Each wire of a control transformer's harness plugs onto one of these terminals with a 6.3 series receptacle, which needs a 6.35 x 0.81 mm blade, 7.9 mm of it clear, with a 1.8 mm detent hole 4.5 mm from the tip (IEC 61210). The terminal is pressed into a glass-filled nylon rail, in a pocket 5.52 x 0.75 mm and 5.8 mm deep; above the rail's face as datum, a cover's roof lies from 2.7 to 3.5 mm with a slot of 6.65 x 1.11 mm, and a coil lead must be wrapped and soldered below it. It carries up to 0.83 A and takes 80 N along its length, on and off, in air of up to 60 °C; with five in a transformer, a million are needed a year.

At a million a year this is a strip part: brass C260, 0.81 mm thick, stamped, coined at the tip and tinned for soldering.

The blade ends 12.5 mm above the rail, so 9 mm stands clear of the cover. Its tip has 0.9 mm corner chamfers and a 10 degree bevel on both faces to lead the receptacle on.

Below the roof, a neck 5.3 mm wide and 1.5 mm long keeps the wrapped lead in place. At 80 N it sees 80 / (5.3 x 0.81) = 19 MPa. A shoulder 7 mm wide stops on the rail and takes the push, at about 71 MPa on the nylon.

The tang is 5.6 mm long. Three teeth on each edge make it 6.1 mm across, so they bite 0.29 mm a side and resist the pull. That grip has to be tested at 80 N.

The part in OpenSCAD (millimetres):

```openscad
// Tab.

$fn = 96;

TAB_W = 6.35;
TAB_T = 0.81;
TAB_L = 12.5;         // 9 of its length stands clear of the cover
TAB_LEAD = 0.9;
BEVEL_L = 1.2;        // on both faces of the tip
BEVEL = 10;
DETENT_D = 1.8;
DETENT_BACK = 4.5;
SHOULDER_W = 7;
SHOULDER_L = 1;
NECK_W = 5.3;
NECK_L = 1.5;
TANG_W = 5.6;
TANG_L = 5.6;
TEETH = 3;            // barbs that bite into the rail
TOOTH_H = 0.25;
TOOTH_RAMP = 1.3;
TOOTH_LAND = 0.3;

eps = 0.1;

// Toothed tang, shoulder, a neck for the lead, and blade. The shoulder's seat is y = 0.
module tab_outline() {
    tang = TANG_W / 2;
    shoulder = SHOULDER_W / 2;
    neck = NECK_W / 2;
    blade = TAB_W / 2;
    pitch = TOOTH_RAMP + TOOTH_LAND;
    side = [
        for (i = [0 : TEETH - 1])
            let (y = i * pitch - TANG_L)
            each [[tang - TOOTH_H, y],
                  [tang + TOOTH_H, y + TOOTH_RAMP],
                  [tang + TOOTH_H, y + pitch]],
        [tang, (TEETH - 1) * pitch - TANG_L + pitch],
        [tang, 0],
        [shoulder, 0],
        [shoulder, SHOULDER_L],
        [neck, SHOULDER_L],
        [neck, SHOULDER_L + NECK_L],
        [blade, SHOULDER_L + NECK_L],
        [blade, TAB_L - TAB_LEAD],
        [blade - TAB_LEAD, TAB_L]
    ];
    polygon(concat(side, [for (i = [len(side) - 1 : -1 : 0]) [-side[i][0], side[i][1]]]));
}

// Wedge that bevels the upper face of the tip.
module bevel_cutter() {
    rotate([90, 0, 90])
        linear_extrude(2 * TAB_W, center = true)
            polygon([
                [TAB_L - BEVEL_L - eps, TAB_T / 2 + eps * tan(BEVEL)],
                [TAB_L + eps, TAB_T / 2 - (BEVEL_L + eps) * tan(BEVEL)],
                [TAB_L + eps, TAB_T / 2 + eps]
            ]);
}

difference() {
    linear_extrude(TAB_T, center = true)
        difference() {
            tab_outline();
            translate([0, TAB_L - DETENT_BACK])
                circle(d = DETENT_D);
        }
    bevel_cutter();
    mirror([0, 0, 1])
        bevel_cutter();
}
```
